- The gripping surface on each of two flat aluminium gripper fingers.
- Datums: x runs forward from the finger's rear edge, and y up from its screw line. The finger's inner face runs from x = 0 to about 100 mm. Its upper edge falls from y = 12 to 4 mm, and its lower edge is at y = −34 ahead of x = 38.
- The gripper's jaw covers the face up to x = 20.
- The two finger faces move from 92 to 68 mm apart.
- Work: cold, slightly oily steel parts, 60 to 70 mm wide, up to 3 kg.
- Grip: 150 N a finger with air, 60 N from a spring without it. The part must not slip.
- Two a gripper, 600 a year.

Bare fingers close only to 68 mm, so the pads must fill the rest. At 6 mm each, the gap runs from 80 to 56 mm, which opens past a 70 mm part and still presses on a 60 mm one.

I chose nitrile rubber because it stands oil and grips steel. With an assumed friction of 0.5, the spring alone holds 2 × 60 × 0.5 = 60 N, against 29 N for 3 kg. Oil lowers that, so it needs a test.

The pad is cut from 6 mm sheet and glued on. It starts at x = 24, 4 mm clear of the jaw, and follows the finger's outline about 2 mm inside its edges, so that no rubber overhangs and peels. Its area is 2,700 mm², and 150 N presses it with only 0.06 MPa. The corners are rounded by 3 mm.

The part in FreeCAD (millimetres):

```python
"""Finger pad."""

import FreeCAD as App
import Part
from FreeCAD import Vector

PAD_T = 6
PAD = [(24, 8), (96, 2), (99, -32), (24, -32)]
PAD_R = 3  # corner rounding

outline = Part.makePolygon([Vector(x, y, 0) for x, y in PAD + PAD[:1]])
pad = Part.Face(outline).extrude(Vector(0, 0, PAD_T))

corners = [e for e in pad.Edges if e.BoundBox.ZLength > PAD_T / 2]
pad = pad.makeFillet(PAD_R, corners)

result = pad
Part.show(result)
```
